On our solenoid valve the supply cable enters a housing, which also connects the coil. It stands on the pilot valve's flat top, 47 × 76 mm. Datum: that face's centre, y lengthwise, coil at −y.

- Face: M5 threads at (14, 5.5) and (−14, −5.5); 3.5 mm locating holes at (±9.5, −31); 7 mm hexagonal earth post at (0, 28.5).
- Sponge gasket: 1.5 mm, squeezed to 1.
- Pilot screws, 8.5 mm heads, at (±16.25, 19) and (±15.5, −21.5): must come out past the housing.
- Coil: 2 mm pins with O-rings at x ±4.8, 5 mm up, reaching y −27. Its block, 8 mm high, slides off along −y.
- Inside: 37 × 20 mm circuit board, holes at (14.5, −5.5) and (−14.5, 5.5).
- Lid: M3 screws at (±17.5, ±32).
- Conduit: 1/2 NPT, either end.

Outdoors, hosed down. 3,000 yearly.

Ports, socket pockets and screw bosses all come out of one mould, in glass-filled nylon. Slides form the two conduit ports, which are then taper tapped. The walls, about 2.4 mm thick, draft outside both ways from the ports' axis.

The body is 45.5 × 75 × 39 mm. Four grooves, 12 mm wide, let the pilot screws out past it. The ports sit high enough for the coil's block to slide off underneath.

Two 3.35 mm pegs enter the locating holes close to the coil, so that the sockets line up with its pins. A funnel guides each pin and seats its O-ring, and a stop behind the socket takes the push.

Feet 1 mm high limit the gasket's squeeze. The lid's corner bosses are cored from below, as solid ones would sink. Each port ends in a 31 mm square for a spanner. Nylon can't carry the earth, so a 9 mm hole lets the earth post through.

CAD program (CadQuery, mm):

```python
"""Conduit box. Its z = 0 is the underside of the floor, 1 mm above the pilot valve's face."""

import cadquery as cq
from math import radians, sin, tan

NPT_D, NPT_PITCH, NPT_DRILL = 20.35, 1.814, 18.25
DRAFT = 1
PAD_Z = 114
PILOT_L = 76
PILOT_H = 50
PILOT_Z = 23
CONTACT_X = 4.8
CONTACT_Y = 32
CONTACT_SEAT = 7.5  # the recess for an O-ring
BOX_W, BOX_L, BOX_H, BOX_R, BOX_WALL, BOX_FLOOR = 45.5, 75, 39, 4, 2.4, 2.4
NOTCH_X, NOTCH_Y, NOTCH_W, LID_SCREW_X, LID_SCREW_Y = 11, 20.25, 12, 17.5, 32
CONDUIT_Z, CONDUIT_Y, CONDUIT_D, SQUARE, SQUARE_T, CONDUIT_THREAD = 27, 66, 28.5, 31, 5, 14
LID_T = 2.5
GASKET_GAP = 1
BOX_SCREWS, POSTS, POST_Z, EARTH = [(14, 5.5), (-14, -5.5)], [(14.5, -5.5), (-14.5, 5.5)], 18, (0, 28.5)
EARTH_HOLE = 9
BOSS_CORE = [(6, 0), (5, BOX_H - 10)]
CONDUIT_CORE = [(NPT_DRILL - 0.6, BOX_L / 2 - 4), (NPT_DRILL + 0.1, CONDUIT_Y)]
END_FEET = [(i * 9.5, j * 31) for j in (-1, 1) for i in (-1, 1)]
BOX_FEET = [(BOX_SCREWS, 10), (END_FEET, 6)]
PEGS, PEG_HOLE, PEG_PLAY, PEG_L = END_FEET[:2], 3.5, 0.15, 2.5  # they set the sockets to the coil
SOCKET_D, SOCKET_Z, SOCKET_L, SOCKET_BOSS, SOCKET_STOP, LEAD_HOLE = 4, -2, 10.5, 7.2, 2, 3  # z runs towards the coil from the pilot valve's end face, y = -38
BOX_Z = PAD_Z + PILOT_H + GASKET_GAP
CONTACT_HEIGHT = PAD_Z + PILOT_Z + CONTACT_Y
LID_SCREWS = [(i * LID_SCREW_X, j * LID_SCREW_Y) for i in (-1, 1) for j in (-1, 1)]


def turned(profile):
    """A solid of revolution about Z through (diameter, z) points."""
    points = [(d / 2, z) for d, z in profile]
    return cq.Workplane("XZ").polyline(points).close().revolve(360, (0, 0, 0), (0, 1, 0))


def shaft(profile):
    return turned([(0, profile[0][1]), *profile, (0, profile[-1][1])])


def rounded(corners, z, inset):
    """The wire through counterclockwise (x, y, radius) corners, moved inward by the inset."""
    points = [cq.Vector(u, v, 0) for u, v, _ in corners]
    arcs = []
    for i, (_, _, radius) in enumerate(corners):
        back = (points[i - 1] - points[i]).normalized()
        ahead = (points[(i + 1) % len(points)] - points[i]).normalized()
        middle = (back + ahead).normalized()
        half = back.getAngle(ahead) / 2
        centre = points[i] + middle * (radius / sin(half))
        r = radius - inset if ahead.cross(back).z > 0 else radius + inset
        arcs.append((
            centre + (back * (1 / tan(half)) - middle * (1 / sin(half))) * r,
            centre - middle * r,
            centre + (ahead * (1 / tan(half)) - middle * (1 / sin(half))) * r,
        ))
    outline = cq.Workplane("XY", origin=(0, 0, z)).moveTo(arcs[0][2].x, arcs[0][2].y)
    for start, mid, end in arcs[1:] + arcs[:1]:
        outline = outline.lineTo(start.x, start.y).threePointArc((mid.x, mid.y), (end.x, end.y))
    return outline.close().val()


def drafted(corners, z, height, angle=DRAFT):
    """The outline at z, narrowing as it is drawn out."""
    inset = abs(height) * tan(radians(angle))
    ends = [rounded(corners, z, 0), rounded(corners, z + height, inset)]
    return cq.Workplane(obj=cq.Solid.makeLoft(ends, True))


def at(places, z, part):
    """A copy of the part at each place."""
    return cq.Workplane("XY").newObject([part.val().moved(cq.Location((x, y, z))) for x, y in places])


def holes(places, z, d, depth):
    return cq.Workplane("XY", origin=(0, 0, z)).pushPoints(places).circle(d / 2).extrude(-depth)


def tap(depth):
    drilled = depth + 4 * NPT_PITCH
    return turned([(0, 0), (NPT_D, 0), (NPT_D, -depth), (NPT_DRILL, -depth), (NPT_DRILL, -drilled),
                   (0, -drilled - NPT_DRILL / 2 * tan(radians(20)))])


def along_conduit(part):
    """Lays a part that stands on Z along the conduit's axis."""
    return part.rotate((0, 0, 0), (1, 0, 0), -90).translate((0, 0, CONDUIT_Z))


def both_ends(part):
    return part.union(part.rotate((0, 0, 0), (0, 0, 1), 180))


def four_quarters(quarter):
    half = quarter + [(-x, y, r) for x, y, r in reversed(quarter)]
    return half + [(-x, -y, r) for x, y, r in half]


def box_outline(inset):
    """Four grooves leave the pilot's screws in reach."""
    x, waist, notch, r = BOX_W / 2 - inset, NOTCH_X - inset, NOTCH_W / 2 + inset, BOX_R - inset
    return four_quarters([(x, NOTCH_Y - notch, r), (waist, NOTCH_Y - notch, notch - 1), (waist, NOTCH_Y + notch, notch - 1),
                          (x, NOTCH_Y + notch, r), (x, BOX_L / 2 - inset, r)])


def box_room(inset):
    """The inside, which stops short of the four corner bosses."""
    waist, notch, boss = NOTCH_X - inset, NOTCH_W / 2 + inset, LID_SCREW_X - 2 - inset
    return four_quarters([(BOX_W / 2 - inset, NOTCH_Y - notch, 1.6), (waist, NOTCH_Y - notch, notch - 1), (waist, NOTCH_Y + 4, notch - 1),
                          (boss, NOTCH_Y + 8.5, 1.6), (boss, BOX_L / 2 - inset, 1.6)])


def gasket_stop(d):
    return shaft([(d - 0.2, -GASKET_GAP), (d, 0)])


SOCKET_BACK = SOCKET_Z - SOCKET_L
SOCKET_POCKET = [(CONTACT_SEAT, 0), (SOCKET_D, (SOCKET_D - CONTACT_SEAT) / 2), (SOCKET_D, SOCKET_BACK),
                 (LEAD_HOLE, SOCKET_BACK), (LEAD_HOLE, SOCKET_BACK - SOCKET_STOP - 1)]
SOCKET_PLACES = [(x, -PILOT_L / 2) for x in (-CONTACT_X, CONTACT_X)]


def box_hollow():
    """The room inside, less the two bosses for the sockets."""
    length = SOCKET_STOP - SOCKET_BACK
    bosses = (
        cq.Workplane("XY")
        .pushPoints([(x, y + length / 2) for x, y in SOCKET_PLACES])
        .rect(SOCKET_BOSS, length)
        .extrude(CONTACT_HEIGHT - BOX_Z + SOCKET_BOSS / 2, taper=DRAFT)
    )
    return drafted(box_room(BOX_WALL), BOX_H, BOX_FLOOR - BOX_H).cut(bosses)


def box_moulding():
    boss = (
        cq.Workplane("XY", origin=(0, CONDUIT_Y - SQUARE_T / 2, CONDUIT_Z))
        .rect(SQUARE, SQUARE_T)
        .extrude(SQUARE / 2, both=True, taper=DRAFT)
        .edges("|Y and (>Z or <Z)")
        .fillet(2.5)
        .union(along_conduit(shaft([(CONDUIT_D, BOX_L / 2 - 1), (CONDUIT_D, CONDUIT_Y - 1)])))
    )
    # room for the lid
    boss = boss.cut(cq.Workplane("XY", origin=(0, 0, BOX_H)).box(BOX_W, BOX_L + 3.4, LID_T, centered=(True, True, False)))

    box = (
        drafted(box_outline(0), CONDUIT_Z, BOX_H - CONDUIT_Z)
        .union(drafted(box_outline(0), CONDUIT_Z, -CONDUIT_Z))
        .union(both_ends(boss))
        .cut(box_hollow())
        .cut(both_ends(along_conduit(shaft(CONDUIT_CORE))))
        .cut(holes(LID_SCREWS, BOX_H, 4, 8))
        .cut(at(LID_SCREWS, 0, shaft(BOSS_CORE)))  # the bosses are cored from below
        .union(at(POSTS, 0, shaft([(6.8, BOX_FLOOR), (6.2, POST_Z)])))
        .cut(at(POSTS, 0, shaft([(2.2, BOX_FLOOR + 1), (2.5, POST_Z)])))
    )
    for places, d in BOX_FEET:
        box = box.union(at(places, 0, gasket_stop(d)))
    peg = shaft([(PEG_HOLE - 1, -PEG_L), (PEG_HOLE - PEG_PLAY, 0.8 - PEG_L), (PEG_HOLE - PEG_PLAY, 0)])
    pocket = shaft(SOCKET_POCKET).rotate((0, 0, 0), (1, 0, 0), 90)
    return (
        box.union(at(PEGS, -GASKET_GAP, peg))
        .cut(holes(BOX_SCREWS, BOX_FLOOR, 5.5, BOX_FLOOR + GASKET_GAP))
        .cut(holes([EARTH], BOX_FLOOR, EARTH_HOLE, BOX_FLOOR))
        .cut(at(SOCKET_PLACES, CONTACT_HEIGHT - BOX_Z, pocket))
    )


thread = along_conduit(tap(CONDUIT_THREAD).translate((0, 0, CONDUIT_Y)))

result = box_moulding().cut(both_ends(thread))
```
